An optional mist filter on a vacuum pump's exhaust drains its oil back by gravity through a hose. This part leads the oil from the hose fitting into the pump's top deck. We need 4,000 a year.

Distances run from the middle of the deck toward the exhaust port, along the deck's centre line.

- Deck: flat, 24 mm from front to back. It has an M5 thread, 9 mm deep, at 4.5 mm and a 3 mm drain hole at 14.5 mm. Below the thread its hole runs on into an air way that is open to the casing. Round the drain hole is a recess, 7.6 mm across and 1.15 mm deep, for an O-ring of 1.5 mm cord.
- Exhaust port: its tube starts at 20.5 mm. Its clamp comes down to 13 mm above the deck and must stay free to turn.
- Hose fitting: M5, 4.5 mm long, pointing forward. Its nut is 11.6 mm across and turns above a surface level with the deck.
- With the fitting capped, the pump's casing may reach 0.5 bar over atmosphere.

Height is tight: a nut of 11.6 mm must turn between the deck and a clamp 13 mm above it. With the fitting's axis at 6 mm, the nut has 0.2 mm below it and 1.2 mm above.

The block is 11 mm high round the fitting, 2 mm under the clamp. Toward the middle of the deck it steps down to 5 mm, so that the head of an M5 cap screw ends at 10 mm. This gives one L-shaped section all along. I saw 20 mm lengths from an extruded 6061 bar, drill three holes, tap one and tumble the pieces.

A 3 mm hole rises from the sole and meets the fitting's drilling at a right angle. The flat sole presses the O-ring from 1.5 to 1.15 mm, or 23%. One screw is enough, since 0.05 MPa on the 7.6 mm recess lifts with only 2.3 N. The casing's pressure also reaches the screw's thread, which lies outside the O-ring, so the screw goes in with a medium-strength thread locker that seals. Dry, it would let oil mist out. The block ends at 19.5 mm, 1 mm short of the port's tube.

CAD program (OpenSCAD, mm):

```openscad
// Return block.

$fn = 96;
eps = 0.01;

POINT = tan(31);  // depth of a 118 degree drill point for each mm of radius
RETURN_Y = 14.5;
BLOCK_SCREW = 4.5;
BLOCK_L = 19.5;
BLOCK_W = 20;
BLOCK_T = 5;
BLOCK_STEP = 9.5;
BLOCK_H = 11;
FITTING_Z = 6;
BLOCK = [[0, 0], [BLOCK_L, 0], [BLOCK_L, BLOCK_H], [BLOCK_STEP, BLOCK_H], [BLOCK_STEP, BLOCK_T], [0, BLOCK_T]];
SCREW_D = 5.5;
RETURN_D = 3;
FITTING_D = 5;
FITTING_DEPTH = 8;
FITTING_PITCH = 0.8;

// A drilled hole with a pointed end, from the origin up along z.
module drill(d, depth) {
    rotate_extrude()
        polygon([[0, -eps], [d / 2, -eps], [d / 2, depth], [0, depth + d / 2 * POINT]]);
}

// A tapped hole and the deeper drilled hole that it is cut in.
module tap(d, depth, pitch) {
    drill(d - pitch, depth + 3 * pitch);
    translate([0, 0, -eps])
        cylinder(d = d, h = depth + eps);
}

difference() {
    rotate([90, 0, 90])
        linear_extrude(BLOCK_W, center = true)
            polygon(BLOCK);

    // sole
    translate([0, BLOCK_SCREW, 0])
        drill(SCREW_D, BLOCK_T + 1);
    translate([0, RETURN_Y, 0])
        drill(RETURN_D, FITTING_Z);

    // front
    translate([BLOCK_W / 2, RETURN_Y, FITTING_Z])
        rotate([0, -90, 0])
            tap(FITTING_D, FITTING_DEPTH, FITTING_PITCH);
}
```
